This part holds four magnet stacks and leads their flux down its two long sides. Datum: centre of the underside; x across, y along, z up.

- Stacks: 20 diameter, at y = ±12.5 and ±37.5, starting at z = 0.55. Their upper discs turn.
- A key at z = 1 to 2.5 stops the lower discs turning. Its ears, 7.8 wide, sit at y = ±25; its lug, radius 1.8, at x = -4, y = 0.
- Above: a gasket at z = 23, then a gear plate of laminate and the aluminium block that holds the dowels. Six M3 screws at x = ±10.5, y = 0 and ±25 reach 8 deep and need free length to stretch. Dowels of 2.5 at (13.2, 28.3) and (-13.2, -21.7) reach 4 deep.
- Below: M3 screws at x = ±12, y = ±25 and ±44.5, 4.2 deep.
- User's M5 threads: sides, 56 apart, z = 10.1; ends, 25 apart, z = 11.5.

Pull 818 N, sideways 248 N, at 150 °C. Stay within 35 x 110. We need 400 a year.

The two sides must conduct flux yet hardly touch each other magnetically. I mill one block of S235, 31.12 x 96.2 x 23, rather than join two bars.

Bores of 20.2 leave pole walls of 5.46. A channel 8 wide links the bores and takes the key's ears. What still bridges the poles is a floor 1 thick between the bores and a 0.5 web at each end; both saturate and pass little flux. A ledge 0.5 high, open to 19.3, carries each stack. A bay of 4 in one wall accepts the key's lug, so the key fits one way only.

The upper M3 threads start 3.5 below the face, which gives the screws their free length and leaves 4.5 of engagement. Dowel holes are 2.7, loose enough for unequal growth in the heat.

The outside and its threads are cut while the block is solid. Bores and channel come last, with the jaws on the ends, so the long walls carry the clamping force. The underside is then ground.

The model, in FreeCAD:

```python
"""Magnet housing.

The origin is on the underside, at the centre of an end bore: the brief's y = 0 is MIDDLE here, y = -37.5.
"""

import FreeCAD as App
import Part
from FreeCAD import Vector

LEAD = 0.3  # lead-in chamfer of the dowel holes
MOUTH = 0.2  # chamfer of tapped holes and thin-walled bores
TAP_DRILL = {3: 2.5, 4: 3.3, 5: 4.2, 6: 5.0, 8: 6.8}
CLEARANCE = {3: 3.4, 4: 4.3, 5: 5.3}  # ISO 273
PITCH = 25
ROW = [(0, -PITCH * k) for k in range(4)]
MIDDLE = -1.5 * PITCH
BODY_W, HOUSING_L, HOUSING_H = 31.12, 96.2, 23
MAGNET_BORE, WINDOW_D, LEDGE_H = 20.2, 19.3, 0.5
FLUX_GAP_W, WEB_T = 8, 1  # channel between the bores, so that only thin webs bridge the poles
KEY_BAY, KEY_BAY_D = (-FLUX_GAP_W / 2, MIDDLE), 4  # in the north wall, for the key's lug
SIDE_HOLE_SPAN, SIDE_HOLE_Z, SIDE_TAP = 56, 10.1, (5, 5, 7.4)  # taps: size, thread depth, drilled depth
END_HOLE_SPAN, END_HOLE_Z, END_TAP = 25, 11.5, (5, 7, 9.4)
SHOE_TAP = (3, 5, 6.5)
SHOE_SCREW_X, SHOE_SCREW_Y = 12, (-44.5, -25, 25, 44.5)  # from the middle of the row
STACK_TAP = (3, 9, 10)
STACK_RELIEF = 3.5  # the thread starts so deep, which leaves the screws 20.5 free to follow the plate in the heat
STACK_SCREW_X = 10.5
STACK_SCREWS = [(side * STACK_SCREW_X, MIDDLE + k * PITCH) for k in (1, 0, -1) for side in (-1, 1)]
STACK_DOWEL_ROOM = 2.7
STACK_DOWELS = [(13.2, -9.2), (-13.2, -59.2)]  # unevenly spaced, so the plate goes on one way
DOWEL_HOLE_DEPTH = 5
UP = Vector(0, 0, 1)
DOWN = Vector(0, 0, -1)


def on_top(points, z):
    return [Vector(x, y, z) for x, y in points]


def underneath(points, z=0):
    return [Vector(x, y, z) for x, y in points]


def seat(part, places, into, d, depth, lead=LEAD):
    """Cut holes with a lead-in chamfer, from these places in the direction into."""
    for place in places:
        part = part.cut(Part.makeCylinder(d / 2, depth, place, into))
        part = part.cut(Part.makeCone(d / 2 + lead, d / 2, lead, place, into))
    return part


def tapped(part, places, into, size, thread, drilled, lead=MOUTH):
    """Cut blind tapped holes with a chamfered mouth, from these places in the direction into."""
    part = seat(part, places, into, size, thread, lead)
    for place in places:
        part = part.cut(Part.makeCylinder(TAP_DRILL[size] / 2, drilled, place, into))
    return part


def housing_side_holes(side):
    return [Vector(side * BODY_W / 2, MIDDLE + k * SIDE_HOLE_SPAN / 2, SIDE_HOLE_Z) for k in (1, -1)]


def housing_end_holes(end):
    return [Vector(k * END_HOLE_SPAN / 2, MIDDLE + end * HOUSING_L / 2, END_HOLE_Z) for k in (-1, 1)]


SHOE_SCREWS = [(side * SHOE_SCREW_X, MIDDLE + y) for side in (1, -1) for y in SHOE_SCREW_Y]

housing = Part.makeBox(BODY_W, HOUSING_L, HOUSING_H, Vector(-BODY_W / 2, MIDDLE - HOUSING_L / 2, 0))

# magnet bores, with their seams turned to the channel, so that it leaves no split faces
for x, y in ROW:
    turn = -90 if y > MIDDLE else 90
    bore = Part.makeCylinder(MAGNET_BORE / 2, HOUSING_H - LEDGE_H, Vector(x, y, LEDGE_H))
    mouth = Part.makeCone(MAGNET_BORE / 2, MAGNET_BORE / 2 + MOUTH, MOUTH, Vector(x, y, HOUSING_H - MOUTH))
    window = Part.makeCylinder(WINDOW_D / 2, HOUSING_H + 2, Vector(x, y, -1))
    for tool in (bore, mouth, window):
        housing = housing.cut(tool.rotated(Vector(x, y, 0), UP, turn))

# channel and key bay
housing = housing.cut(
    Part.makeBox(FLUX_GAP_W, 3 * PITCH, HOUSING_H, Vector(-FLUX_GAP_W / 2, MIDDLE - 1.5 * PITCH, WEB_T))
)
housing = housing.cut(Part.makeCylinder(KEY_BAY_D / 2, HOUSING_H, Vector(*KEY_BAY, WEB_T)))

# screws and dowels of the stack
stack_screws = on_top(STACK_SCREWS, HOUSING_H)
housing = seat(housing, stack_screws, DOWN, CLEARANCE[3], STACK_RELIEF, MOUTH)
housing = tapped(housing, stack_screws, DOWN, *STACK_TAP)
housing = seat(housing, on_top(STACK_DOWELS, HOUSING_H), DOWN, STACK_DOWEL_ROOM, DOWEL_HOLE_DEPTH)

# tapped holes in the underside, the sides and the ends
housing = tapped(housing, underneath(SHOE_SCREWS), UP, *SHOE_TAP)
for way in (-1, 1):
    housing = tapped(housing, housing_side_holes(way), Vector(-way, 0, 0), *SIDE_TAP)
    housing = tapped(housing, housing_end_holes(way), Vector(0, -way, 0), *END_TAP)

result = housing.removeSplitter()
Part.show(result)
```
